This part links an exoskeleton's lower leg to its foot. We need 60 a year, two per machine. Origin: the ankle's axis; x outward, y along the foot, z up.

Above, a steel tube stands upright at x 16 with its end at z 88.1. It is 21.8 outside and bored 17.5 for 34 mm, its mouth opens to 20.5, and a 5.2 cross hole runs along x at z 100.

Below, the part swings 20 degrees each way on a 12 mm pin between cheeks 20.2 apart, in two flanged bushes (14 outside, 9 long, flange 1 thick). Sprung domes of radius 12 reach z −10 at y ±17 and yield above 284 N.

It also carries two M8 ball-ended stop screws with lock nuts. They meet anvils at y ±34.5, z −18.6, and are set anywhere from 1 to 19 degrees of swing. Their balls swivel 9 degrees. The foot's worst moment is 131 N m, from 1050 N upward under its ball, at x −60, y −125.

131 N m, a sideways step of 16 mm and hard contact with the domes call for one piece of 42CrMo4, milled all over.

The neck is 10 × 22 mm with its depth along the foot: 131,000 / 807 = 162 MPa. The 1050 N also bends it sideways, across its 10 mm, with a lever of 60 + 16 = 76 mm under the tube: 79,800 / 367 = 218 MPa. With 5 MPa of thrust, a corner sees 385 MPa. The steel is quenched and tempered to a yield of at least 650 MPa, 1.7 times that. The neck's outward step, z 30 to 54, is twisted too and sees about 360 MPa. On top, a 17.45 mm plug enters the tube for 32 mm. Its root has a 2 mm radius and, bent both ways by 153.6 N m in all, sees 294 MPa before the notch's effect, so the 11 mm hollow stops 5 mm above it.

The head is 18 mm wide, which leaves room for both bush flanges. Its two wings are flat over the domes as far as y 27, then rise at 20 degrees, so they lie flat on the anvils at full swing. These faces are hardened to 55 HRC and ground.

The stop screws lean 10 degrees, the middle of their range, so no setting turns a ball by more than 9. Each bears 131 / 0.034 = 3.9 kN on about 11 mm of thread.

The part in OpenSCAD (millimetres):

```openscad
// Ankle bar. +x points outward.

$fn = 96;

ANKLE_SWING = 20;
EDGE = 0.5;  // lead-ins and broken edges
BLEND = 6.5;  // inside corners of milled outlines
PIN_HOLE = 5.2;
CRANK = 16;
CRANK_Z = [30, 54];
BAR_T = 10;
BAR_W = 22;
BAR_TOP = 88;
BAR_HEAD = 8;
PLUG_D = 17.5;
PLUG_L = 32;
PLUG_BOLT = 12;
PLUG_ROOT = 2;
PLUG_HOLLOW = [11, 27];  // diameter, depth: the plug is solid at its root
HEAD_W = 18;
HEAD_Z = [11, 19];
BUSH_OD = 14;
BUSH_T = 1;
// the bar's two wings: flat over the plungers, and beyond them a sloping seat for a lock nut
WING_H = 10;
WING_FLAT = 27;
WING_SEAT = [26, 41];
WING_DROP = 2;
STOP_R = 34;
STOP_TILT = 10;
STOP_D = 8;
ANVIL_Z = -WING_H * cos(ANKLE_SWING) - WING_FLAT * sin(ANKLE_SWING);  // with the screws run back, the wings lie flat on the anvils
FORK_REACH = 42.5;
NECK_BLEND = 4.5;
eps = 0.01;

function unit(angle) = [cos(angle), sin(angle)];

// A place [y, z] of the bar, so far out along a wing's seat and so far up its stop screw. end: -1 or 1 along y.
function on_wing(end, reach, rise) =
    let (p = unit(STOP_TILT) * reach + unit(90 + STOP_TILT) * rise)
    [end * p.x, p.y];

// How far up its stop screw a place of the wing lies that meets the anvil's face when the wing has dipped by so many degrees.
function over_anvil(tilt, reach) =
    (ANVIL_Z + reach * sin(tilt - STOP_TILT)) / cos(tilt - STOP_TILT);

// The arc of radius r that rounds corner p between its neighbours a and b.
function corner(a, p, b, r) =
    let (
        u = (a - p) / norm(a - p),
        v = (b - p) / norm(b - p),
        mid = (u + v) / norm(u + v),
        across = (v - u) / norm(v - u),
        open = acos(u * v) / 2,
        turn = 90 - open,
        centre = p + mid * r / sin(open),
        n = max(2, ceil($fn * turn / 180))
    )
    [for (i = [0 : n])
        let (t = turn * (2 * i / n - 1))
        centre + r * (across * sin(t) - mid * cos(t))];

// An outline of [x, y, radius] corners; radius 0 stays sharp.
function rounded(points) =
    let (n = len(points), flat = [for (p = points) [p[0], p[1]]])
    [for (i = [0 : n - 1])
        each points[i][2] == 0
            ? [flat[i]]
            : corner(flat[(i + n - 1) % n], flat[i], flat[(i + 1) % n], points[i][2])];

slant = atan2(CRANK, CRANK_Z[1] - CRANK_Z[0]);
shift = BAR_T / 2 * tan(slant / 2);
half = BAR_T / 2;
neck = BAR_TOP - BAR_HEAD;

front = [
    [-half, HEAD_Z[1], BLEND],
    [-HEAD_W / 2, HEAD_Z[0], 0],
    [-HEAD_W / 2, -WING_H, 0],
    [HEAD_W / 2, -WING_H, 0],
    [HEAD_W / 2, HEAD_Z[0], 0],
    [half, HEAD_Z[1], BLEND],
    [half, CRANK_Z[0] - shift, BLEND],
    [CRANK + half, CRANK_Z[1] - shift, BLEND],
    [CRANK + half, neck, NECK_BLEND],
    [CRANK + BAR_W / 2, neck, 0],
    [CRANK + BAR_W / 2, BAR_TOP, 0],
    [CRANK - BAR_W / 2, BAR_TOP, 0],
    [CRANK - BAR_W / 2, neck, 0],
    [CRANK - half, neck, NECK_BLEND],
    [CRANK - half, CRANK_Z[1] + shift, BLEND],
    [-half, CRANK_Z[0] + shift, BLEND]
];

tip = on_wing(1, WING_SEAT[1], over_anvil(ANKLE_SWING, WING_SEAT[1]));
seat_out = on_wing(1, WING_SEAT[1], -WING_DROP);
seat_in = on_wing(1, WING_SEAT[0], -WING_DROP);
wing = [
    [WING_FLAT, -WING_H, 0],
    [tip.x, tip.y, 0],
    [seat_out.x, seat_out.y, 0],
    [seat_in.x, seat_in.y, BLEND],
    [BAR_W / 2, seat_in.y, BLEND],
    [BAR_W / 2, BAR_TOP, 0]
];
side = concat(wing, [for (i = [len(wing) - 1 : -1 : 0]) [-wing[i][0], wing[i][1], wing[i][2]]]);

module blank() {
    intersection() {
        rotate([90, 0, 0])
            linear_extrude(height = 2 * FORK_REACH, center = true)
                polygon(rounded(front));
        rotate([90, 0, 90])
            linear_extrude(height = 4 * CRANK, center = true)
                polygon(rounded(side));
    }
}

module plug() {
    r = (PLUG_D - 0.05) / 2;
    rotate_extrude()
        polygon(concat(
            [[0, -eps], [r + PLUG_ROOT, -eps]],
            [for (a = [270 : -360 / $fn : 180]) [r + PLUG_ROOT, PLUG_ROOT] + PLUG_ROOT * unit(a)],
            [[r, PLUG_L - EDGE], [r - EDGE, PLUG_L], [0, PLUG_L]]
        ));
}

module lead_in(d, wide = EDGE) {
    translate([0, 0, -eps])
        cylinder(h = wide + 2 * eps, r1 = d / 2 + wide + eps, r2 = d / 2 - eps);
}

difference() {
    union() {
        blank();
        translate([CRANK, 0, BAR_TOP])
            plug();
    }

    // bush bore
    rotate([0, 90, 0])
        cylinder(h = HEAD_W + 2 * eps, d = BUSH_OD, center = true);

    for (way = [1, -1]) {
        translate([way * HEAD_W / 2, 0, 0])
            rotate([0, -90 * way, 0])
                lead_in(BUSH_OD, BUSH_T);

        // stop screw
        seat = on_wing(way, STOP_R, -WING_DROP);
        translate([0, seat.x, seat.y])
            rotate([way * STOP_TILT, 0, 0])
                translate([0, 0, -2 * WING_H])
                    cylinder(h = 2 * WING_H + eps, d = STOP_D);
    }

    // plug bolt
    translate([0, 0, BAR_TOP + PLUG_BOLT])
        rotate([0, 90, 0])
            cylinder(h = 2 * CRANK, d = PIN_HOLE);

    // plug hollow
    translate([CRANK, 0, BAR_TOP + PLUG_L - PLUG_HOLLOW[1]])
        cylinder(h = PLUG_HOLLOW[1] + eps, d = PLUG_HOLLOW[0]);
}
```
